Users draw a loaded freezer rack off its shelf by a handle on the end wall, and it has to fold away afterwards. Take the midpoint between the two pivots as datum.

1. Two lugs on the flat wall hold the handle. They are centred 46 mm to each side of the datum and are 11 mm wide. Each leaves a 5.6 mm round space that touches the wall.
2. The lugs are fitted over the handle, so it needn't spring in. Afterwards it must not come out.
3. It swings from hanging to at least level.
4. Folded, it stays within 9 mm of the wall and 75 mm of the datum's height.
5. An 80 mm wide gloved hand pulls with up to 100 N, without leaving a bend.
6. It is used at -80 °C, washed, and steamed at 121 °C.

Yearly need: 2,000.

One bent wire does the whole job: a bar, two legs and two ends turned inward as pivots. It is stainless 304 for the cold and the washing.

The pull sets the wire at 5 mm. With 100 N spread over the hand and reacted at the lugs' outer edges, the bar sees 50 × (51.5 − 20) = 1,575 N mm, or 128 MPa against a yield of 205. A 4 mm wire would see 251 MPa on the same cautious assumption. It turns in the lugs with 0.6 mm of play.

The legs are 116 mm apart on centres, just outside the lugs, so the bends meet the lugs' outer edges and stop the bail sliding out. The pivot ends run 2.5 mm past the lugs' inner edges. The drop of 35 mm leaves about 35 mm between bar and wall when the handle is level, room for gloved fingers. All four bends share a 7.5 mm centre-line radius, and the ends are chamfered.

The part in CadQuery (millimetres):

```python
"""Handle. Hanging bail; origin midway between its turned-in ends, on their axis."""

import cadquery as cq

WIRE_CHAMFER = 0.5
HANDLE_D, HANDLE_R = 5, 7.5
HANDLE_SPAN, HANDLE_DROP, HANDLE_PIVOT = 116, 35, 20

leg = HANDLE_SPAN / 2

path = (
    cq.Workplane("YZ")
    .moveTo(leg - HANDLE_PIVOT, 0)
    .lineTo(leg - HANDLE_R, 0)
    .tangentArcPoint((HANDLE_R, -HANDLE_R))
    .lineTo(leg, -HANDLE_DROP + HANDLE_R)
    .tangentArcPoint((-HANDLE_R, -HANDLE_R))
    .lineTo(-leg + HANDLE_R, -HANDLE_DROP)
    .tangentArcPoint((-HANDLE_R, HANDLE_R))
    .lineTo(-leg, -HANDLE_R)
    .tangentArcPoint((HANDLE_R, HANDLE_R))
    .lineTo(-leg + HANDLE_PIVOT, 0)
)

# Round wire along the path, with both ends chamfered.
result = (
    cq.Workplane("XZ", origin=(0, leg - HANDLE_PIVOT, 0))
    .circle(HANDLE_D / 2)
    .sweep(path)
    .faces("%PLANE")
    .edges()
    .chamfer(WIRE_CHAMFER)
)
```
